A splined stub turns at up to 1,000 rpm at the front of a vehicle, where people couple drive shafts. It needs a guard that keeps hands and clothing away from all sides.

Datum: the stub's axis at the front face of the gearbox nose.
- The nose is a cylinder of 80, straight for 90 behind its face. The stub reaches 76 ahead.
- The first 26 of the nose carry a rubber boot, 90 outside, with a clip that reaches 56 from the axis.
- The guard must reach at least 40 past the stub above and 100 below, over the shaft's yoke. The shaft slopes down and needs room.
- At the nose's face a rubber flap hangs down to 70 above the axis.
- Sun, mud, knocks from the shaft.
- 25 a year.

Closed all round means a funnel, not a hood. It starts as a circle of 132 and widens to an oval that sinks 36 below the axis, because the drive shaft slopes down. The mouth is cut at 16°, so it reaches 46 past the stub above and 112 below. Above, a hand needs room to work the coupling. At the flap the funnel is 68 high, just under the 70.

At 25 a year a mould for this shape doesn't pay, so it is laser sintered in PA12, which is tough and takes knocks. The wall is 4.

The back is closed by a ring that ends in a collar, 26 long, on the nose behind the boot. The collar is slit, and one M6 screw through two ears clamps it. The nose needs no threads. The boot is wider than the collar's bore, so it goes on after the guard and comes off before it. It also covers the stub, so it must come off whenever a shaft is coupled.

The screw of the boot's clip lies crosswise inside the funnel, with 22 between its head and the wall, and no screwdriver gets in there. So the funnel's left side (+Y) has a hole of 10 in line with that screw, bored crosswise 18.5 behind the nose's face and 50 above the axis. A slotted screwdriver goes through it; it may be 230 long, as the frame's side plate stands 285 from the axis. The clip is fitted with its screw on top and the head to the left. The hole's front edge is 13.5 behind the nose's face, so it lies over parts that don't turn.

The part in FreeCAD (millimetres):

```python
"""PTO guard."""

import FreeCAD as App
import Part
from FreeCAD import Vector

X = Vector(1, 0, 0)
Y = Vector(0, 1, 0)

CUFF_D = 90
GUARD_SCREW, GUARD_EAR = (-51, 53), 8
CLIP_SCREW, DRIVER_HOLE_D = (-18.5, 50), 10  # the screw of the boot's clip (x, z), and the screwdriver's way to it


def make_pto_guard():  # closed all round; it reaches 46 past the stub above and 112 below, over the drive shaft's yoke
    def funnel(wall):
        upright = App.Rotation(Vector(1, 1, 1), 120)  # x to y, y to z, z to x
        throat = Part.Wire(Part.Circle(Vector(0, 0, 0), Vector(0, 0, 1), 66 - wall).toShape())
        throat.Placement = App.Placement(Vector(-30, 0, 0), upright)
        ellipse = Part.Ellipse(Vector(0, 118 - wall, 0), Vector(-(98 - wall), 0, 0), Vector(0, 0, 0))
        mouth = Part.Wire(ellipse.toShape())
        mouth.Placement = App.Placement(Vector(190, 0, -36), upright)
        return Part.makeLoft([throat, mouth], True, False)

    guard = funnel(0).cut(funnel(4))

    # the mouth is cut off at a slant
    beyond = Part.makeBox(300, 400, 800, Vector(0, -200, -400))
    beyond.Placement = App.Placement(Vector(122, 0, 77), App.Rotation(Y, -16))
    guard = guard.cut(beyond)

    cuff = Part.makeCylinder(CUFF_D / 2, 26, Vector(-60, 0, 0), X)
    flange = Part.makeCylinder(66, 4, Vector(-34, 0, 0), X)
    collar = cuff.fuse(flange).cut(Part.makeCylinder(40, 30, Vector(-60, 0, 0), X))
    ears = Part.makeBox(18, 2 * GUARD_EAR, 20, Vector(-60, -GUARD_EAR, 41))  # a slit collar
    guard = guard.fuse([collar, ears]).removeSplitter()

    guard = guard.cut(Part.makeBox(60, 2, 100, Vector(-60, -1, 30)))
    x, z = GUARD_SCREW
    guard = guard.cut(Part.makeCylinder(6.6 / 2, 2 * GUARD_EAR, Vector(x, -GUARD_EAR, z), Y))
    x, z = CLIP_SCREW
    guard = guard.cut(Part.makeCylinder(DRIVER_HOLE_D / 2, 70, Vector(x, 0, z), Y))  # through the left side only
    return guard.removeSplitter()


result = make_pto_guard()
Part.show(result)
```
